Every quadcopter has four of these, 24,000 a year; each is the fixed core of a small outrunner motor. From its mounting face on the arm, z upward, it takes four M2 screws from below on a 12 mm circle, up to 3 mm long above the face. A stator with a 6.5 mm bore occupies z = 4.8 to 8.8, and its winding hangs down to z = 3.6. Two ball bearings, 2 x 5 x 2.5 mm, carry the shaft, with their outer faces at z = 0 and z = 9. The rotor turns at 28,000 rpm, pulls upward with 3.7 N on the lower bearing, and its spring presses lightly down on the upper one. The torque is up to 0.035 N m, and the gap between stator and magnets only 0.2 mm.

With a 0.2 mm air gap, the stator and both bearings must share one axis. The base is therefore turned from 7075-T6 bar, with the stator's seat and both bearing seats cut in one chucking, the lower one by a tool that reaches through the bore; lobes and threads are milled afterwards.

A tube of 6.46 mm fits the stator's bore with room for adhesive. It stands on a 7.4 mm shoulder that sets the stator at z = 4.8. The bearing seats are 5.02 mm, also for bonding, since a press fit could squeeze the thin outer rings. That leaves 0.72 mm of tube wall.

Between the seats the bore narrows to 4.2 mm. The lower bearing pushes up against this step under thrust, and the upper one rests on it from above, so the adhesive carries neither load.

The foot is 2.5 mm thick: a 9 mm hub with four 3.8 mm lobes, tapped through. The longest screw then ends 0.6 mm below the winding.

The model, in CadQuery:

```python
"""Motor base."""

import math
import cadquery as cq

SCREW = 2
MOTOR_CIRCLE = 12
BASE_T, BASE_HUB_D, BASE_LOBE_D, BASE_FILLET = 2.5, 9, 3.8, 1.6
TUBE_D, TUBE_TOP, SEAT_D, STEP_BORE = 6.5, 9, 7.4, 4.2
STATOR_Z = 4.8
BEARING_D = 5
BEARING_W = 2.5
BOND = 0.02
BEARING_SEAT = BEARING_D + BOND
UPPER_BEARING_Z = TUBE_TOP - BEARING_W


def motor_holes():
    return [(MOTOR_CIRCLE / 2 * math.cos(a), MOTOR_CIRCLE / 2 * math.sin(a)) for a in map(math.radians, (45, 135, 225, 315))]


def cylinder(d, h, z=0):
    return cq.Workplane("XY", origin=(0, 0, z)).circle(d / 2).extrude(h)


arm = cq.Workplane("XY").slot2D(MOTOR_CIRCLE + BASE_LOBE_D, BASE_LOBE_D).extrude(BASE_T)
foot = (
    cylinder(BASE_HUB_D, BASE_T)
    .union(arm)
    .union(arm.rotate((0, 0, 0), (0, 0, 1), 90))
    .edges("|Z")
    .filter(lambda e: abs(math.hypot(e.Center().x, e.Center().y) - BASE_HUB_D / 2) < 0.01)
    .fillet(BASE_FILLET)
    .rotate((0, 0, 0), (0, 0, 1), 45)
)

base = (
    foot
    .union(cylinder(SEAT_D, STATOR_Z))
    .union(cylinder(TUBE_D - 2 * BOND, TUBE_TOP))
    .cut(cylinder(STEP_BORE, TUBE_TOP))
    .cut(cylinder(BEARING_SEAT, BEARING_W))
    .cut(cylinder(BEARING_SEAT, BEARING_W, UPPER_BEARING_Z))
)
mouths = base.edges("%CIRCLE").filter(
    lambda e: abs(e.radius() - BEARING_SEAT / 2) < 1e-6 and not 0.1 < e.Center().z < TUBE_TOP - 0.1
)
base = mouths.chamfer(0.2)

screws = cq.Workplane("XY").pushPoints(motor_holes()).circle(SCREW / 2).extrude(BASE_T)
result = base.cut(screws)
```
